Three spur gears stand proud of a robot wrist's right cheek and need an oil-tight cover. On the joint face, from the bend axis with x toward the arm, the wheel (75 mm across) is at x 0, the idler (84 mm) at 76.5 and the pinion (48 mm) at 139.5; teeth end 24 mm above the face, end washers 16 mm across on wheel and pinion reach 27 mm, and the idler's hub, ending at 24.8 mm, needs a face to run against. Round the wheel a reducer body of 113 mm stands 12 mm high with screw heads out to 132 mm and 4 mm high, M5 threads for the cover lie at (−77, 0), (−14, ±75.5), (108, ±40) and (173, 0), the load is only oil and knocks in an indoor hall, and 300 covers are made a year.

The cover follows what lies under it: a dome over the reducer and wheel, and a hump that runs on over idler and pinion. Sand-cast A356 gives that form at low weight, which counts at the end of an arm. The joint face is milled flat for sealant, and the outside is tumbled and painted.

The roof inside is 27 mm above the joint, 3 mm over the teeth, with 5 to 9 mm of metal above it. Over the two end washers it is relieved to 28.5 mm, which leaves 1.5 mm. Round idler and pinion the wall keeps at least 2.5 mm from the teeth.

A boss hangs from the roof over the idler and is faced at 25 mm. The idler's hub ends at 24.8 mm, so it has 0.2 mm of play on this side and can't wander off its pin.

The three screws round the dome sit low, on seats 6 mm above the joint. The other three pass through the full height of the hump, with seats at 30 mm, so they need longer screws. The rim's outer edge lies 8 mm above the joint, higher than the three low seats, so the rim carries the whole heads and leaves 1.5 mm of metal outside the hole at (−77, 0). With its edge at 5 mm the rim would slope in below the seats: the heads would overhang it by up to 1.3 mm, and only 0.2 mm would be left outside that hole.

The part in CadQuery (millimetres):

```python
"""Deep cover."""

import math
import cadquery as cq

CLEAR = 5.5
MODULE = 1.5
CROSS_PINION, IDLER, CHEEK_WHEEL = 30, 54, 48  # teeth


def centres(a, b):
    return MODULE * (a + b) / 2


def tip_radius(teeth):
    return MODULE * (teeth / 2 + 1)


COVER_WALL = 5
IDLER_AXIS = centres(CHEEK_WHEEL, IDLER)
CROSS_AXIS = IDLER_AXIS + centres(IDLER, CROSS_PINION)
CHEEK_SCREWS = [(-77, 0), (-14, 75.5), (-14, -75.5), (108, 40), (108, -40), (173, 0)]
DOME_RIM = (81, 8, 3)  # the outer edge lies above the low screws' seats, so that the rim carries their whole heads
DEEP_COVER = 32  # on the right, over the bend reducer
CHEEK_HUBS = (97, 72)


def outline(at, corners):
    """A closed wire through corners (u, v), rounded where one is given as (u, v, radius)."""
    spots, ends = [cq.Vector(c[0], c[1]) for c in corners], []
    for k, (corner, spot) in enumerate(zip(corners, spots)):
        if len(corner) == 2:
            ends.append([spot])
            continue
        back = (spots[k - 1] - spot).normalized()
        on = (spots[(k + 1) % len(spots)] - spot).normalized()
        half = back.getAngle(on) / 2
        leg = corner[2] / math.tan(half)
        middle = spot + (back + on).normalized() * (corner[2] * (1 / math.sin(half) - 1))
        ends.append([spot + back * leg, middle, spot + on * leg])
    path = at.moveTo(ends[0][0].x, ends[0][0].y)
    for k, end in enumerate(ends):
        if k > 0:
            path = path.lineTo(end[0].x, end[0].y)
        if len(end) == 3:
            path = path.threePointArc((end[1].x, end[1].y), (end[2].x, end[2].y))
    return path.close()


def inset(corners, by):
    """The corners of a counterclockwise outline moved inward."""
    spots = [cq.Vector(c[0], c[1]) for c in corners]
    inward = [cq.Vector(0, 0, 1).cross(b - a).normalized() for a, b in zip(spots, spots[1:] + spots[:1])]
    moved = [spot + (inward[k - 1] + inward[k]) * (by / (1 + inward[k - 1].dot(inward[k]))) for k, spot in enumerate(spots)]
    return [(spot.x, spot.y, *(max(r - by, 2) for r in corner[2:])) for spot, corner in zip(moved, corners)]


def drafted(corners, z, depth, by):
    base = outline(cq.Workplane("XY", origin=(0, 0, z)), corners)
    return outline(base.workplane(offset=depth), inset(corners, by)).loft(ruled=True)


def turned(profile):
    """A profile of corners (radius, height) revolved about the Z axis."""
    return outline(cq.Workplane("XZ"), profile).revolve(360, (0, 0, 0), (0, 1, 0))


# skin
tail = [(20, -73), (124, -49, 12), (162, -34, 14), (183, -10, 8), (183, 10, 8), (162, 34, 14), (124, 49, 12), (20, 73)]
hump = [(0, -44), (80, -55, 40), *tail[1:-1], (80, 55, 40), (0, 44)]
skin = (
    turned([(0, -2), (82.4, -2), DOME_RIM, (48, DEEP_COVER + 1, 6), (38, DEEP_COVER + 1.5), (36, DEEP_COVER + 4, 1), (0, DEEP_COVER + 4.5)])
    .union(drafted(tail, -2, 8, 0.5))
    .union(drafted(inset(hump, 1), 0, DEEP_COVER, 1.5))
)

# core
roof = DEEP_COVER - COVER_WALL
core = turned([(0, -3), (69.5, -3), (68.5, 6, 2), (59, 16, 6), (44, roof, 4), (0, roof + 1)])
for gear, x in ((IDLER, IDLER_AXIS), (CROSS_PINION, CROSS_AXIS)):
    r = tip_radius(gear)
    core = core.union(turned([(0, -3), (r + 3.5, -3), (r + 2.5, roof, 2), (0, roof)]).translate((x, 0, 0)))
boss = turned([(0, 0), (11, 0, 2), (11.48, 6), (0, 6)]).translate((IDLER_AXIS, 0, roof - 4))
core = core.cut(boss)

# machined features
joint_face = cq.Workplane("XY", origin=(48, 0, -4)).box(280, 176, 4, centered=(True, True, False))
thrust_face = cq.Workplane("XY", origin=(IDLER_AXIS, 0, CHEEK_HUBS[0] - CHEEK_HUBS[1])).circle(14).extrude(-4)
washer_reliefs = cq.Workplane("XY", origin=(0, 0, 28.5)).pushPoints([(0, 0), (CROSS_AXIS, 0)]).circle(11).extrude(-3)

cover = skin.cut(core).cut(joint_face).cut(thrust_face).cut(washer_reliefs)

# screw seats and holes
for screws, seat in ((CHEEK_SCREWS[:3], 6), (CHEEK_SCREWS[3:], DEEP_COVER - 2)):
    cover = (
        cover.copyWorkplane(cq.Workplane("XY", origin=(0, 0, seat + 12)))
        .pushPoints(screws)
        .cboreHole(CLEAR, 12, 12)
    )

result = cover
```
